- Front floor of a six-legged robot. It carries two legs, the camera neck and the computer. Five a year.
- Datum: x forward from the body's centre; z = 0 under the hip servos' lower flanges.
- Hip servos: axes at (121, ±65), facing out at 45 degrees. M2 nuts lie 14.5 and 30.5 mm inboard, 13.5 either side. Below the flange hang a 22 mm horn and a cover 20.6 wide that reaches 33 inboard.
- Each leg's bracket sweeps past at z = -4.5.
- The rear floor ends in a lip, z = 0 to -2, from x = 24 to 51, with M3 threads from below at (31, ±34) and (44, ±34).
- M3 threads above: neck (157, ±9), (171, ±9); computer (88, ±10). The neck stands from x = 149 to 178.
- Load: 10 N up at a foot 78 mm beyond each hip axis. An upper shell holds the servos 32 mm higher.

The bracket sweeping at z = -4.5 sets the thickness: 4 mm leaves 0.5 mm, and the M2 heads must be sunk 1.6 mm into the underside. The plate is printed flat in PETG, with support in those seats.

A 34 mm wide tongue reaches out under each servo and is cut away round its horn and cover. That leaves two strips of 6.4 mm. Because the shell holds the servo 32 mm higher, the strips work mostly in tension and compression. At the inboard pair of screws, 10 N x 108.5 mm / 32 mm = 34 N. Over 26 mm2 of strip left beside the sunk holes, that is 1.3 MPa.

Toward the rear only the lower 2 mm continues, from x = 51 back to 24, so it closes under the neighbour's lip and the joint stays 4 mm thick. Four M3 screws hold it from below. A nose 52 mm wide runs forward to x = 178 to carry the neck's full depth. Two windows of 24 x 19 mm lie behind the computer's feet.

CAD program (CadQuery, mm):

```python
"""Front frame."""

import cadquery as cq

M2_CLEAR, M3_CLEAR, M2_HEAD_ROOM, M2_HEAD_H = 2.3, 3.4, 4.4, 1.6
LEAD_IN = 0.5
FLANGE_ROW, FLANGE_HOLES = 13.5, (6.5, 14.5, 22.5, 30.5)
HUMP_W = 20.6
HORN_D = 22
HIP_X, HIP_Y, MID_Y = 121, 65, 105
LEGS = {"right rear": (-HIP_X, -HIP_Y, -135, (-195, -75), -137, 87, -5.5),
        "right middle": (0, -MID_Y, -90, (-135, -45), -131, 91, -6),
        "right front": (HIP_X, -HIP_Y, -45, (-105, -15), -79, 91, 14),
        "left rear": (-HIP_X, HIP_Y, 135, (75, 195), 76, 90, -6),
        "left middle": (0, MID_Y, 90, (45, 135), 102, 88, -5.8),
        "left front": (HIP_X, HIP_Y, 45, (15, 105), 96, 89, -6)}
BODY_END = 110
BULGE_HALF = 65
FLOOR_T = 4
FLOOR_HALF, TONGUE_W, TONGUE_END = 46, 34, 2.5
FLOOR_PLAN = [(-BODY_END, 22), (-86, FLOOR_HALF), (-36, FLOOR_HALF), (-17, BULGE_HALF), (17, BULGE_HALF), (36, FLOOR_HALF),
              (86, FLOOR_HALF), (106, 26), (178, 26)]
FLOOR_WINDOWS = [[(-45, 9), (-45, 26), (-78, 26), (-69, 9)], [(53, 9), (77, 9), (77, 28), (53, 28)]]
HULL_POSTS = [(44, -34), (44, 34)]
LAP, LAP_SCREWS = (24, 51), [(31, -34), (31, 34), *HULL_POSTS]  # the floor is longer than the printer's bed
LUG_END = 33.3
NOTCH_END = 54
NECK_X = 149
NECK_D = 29
NECK_FEET = [(8, -9), (8, 9), (22, -9), (22, 9)]
MOUNT_FEET = [(88, -10), (88, 10)]
HIPS = {leg: cq.Location((x, y, 0), (0, 0, 1), way) for leg, (x, y, way, *_) in LEGS.items()}
TONGUE_SCREWS = [(x, y) for x in FLANGE_HOLES[1::2] for y in (-FLANGE_ROW, FLANGE_ROW)]


def both_sides(half):
    """A whole outline from its half on +y."""
    return [(x, -y) for x, y in half] + half[::-1]


tongue = (
    cq.Workplane("XY")
    .box(NOTCH_END, TONGUE_W, FLOOR_T, centered=(False, True, False))
    .edges("|Z").fillet(2)
    .translate((-TONGUE_END - NOTCH_END, 0, -FLOOR_T))
)
servo_notch = (
    cq.Workplane("XY").circle(HORN_D / 2 + LEAD_IN).extrude(-FLOOR_T)
    .union(cq.Workplane("XY").rect(2 * LUG_END, HUMP_W + 0.6).extrude(-FLOOR_T))
)
screw_points = [(-x, y) for x, y in TONGUE_SCREWS]
underside = cq.Workplane("XY", origin=(0, 0, -FLOOR_T))
screws = underside.pushPoints(screw_points).circle(M2_CLEAR / 2).extrude(FLOOR_T, combine=False)
heads = underside.pushPoints(screw_points).circle(M2_HEAD_ROOM / 2).extrude(M2_HEAD_H, combine=False)
screws = screws.union(heads)  # sunk, for the coxa to pass

part = cq.Workplane("XY").polyline(both_sides(FLOOR_PLAN)).close().extrude(-FLOOR_T)
for hip in HIPS.values():
    part = part.union(tongue.val().moved(hip))
for hip in HIPS.values():
    part = part.cut(servo_notch.val().moved(hip)).cut(screws.val().moved(hip))

for corners in FLOOR_WINDOWS:
    window = cq.Workplane("XY").polyline(corners).close().extrude(-FLOOR_T)
    part = part.cut(window).cut(window.mirror("XZ"))

part = part.cut(
    cq.Workplane("XY")
    .pushPoints([(NECK_X + x, y) for x, y in NECK_FEET] + MOUNT_FEET)
    .circle(M3_CLEAR / 2)
    .extrude(-FLOOR_T)
)

front_end = LAP[0] + NECK_X + NECK_D
front = (
    cq.Workplane("XZ")
    .polyline([(LAP[0], -2 * FLOOR_T), (front_end, -2 * FLOOR_T), (front_end, FLOOR_T),
               (LAP[1], FLOOR_T), (LAP[1], -FLOOR_T / 2), (LAP[0], -FLOOR_T / 2)])
    .close()
    .extrude(MID_Y, both=True)
)
part = part.intersect(front)

part = part.cut(
    cq.Workplane("XY").pushPoints(LAP_SCREWS).circle(M3_CLEAR / 2).extrude(-FLOOR_T)
)

result = part
```
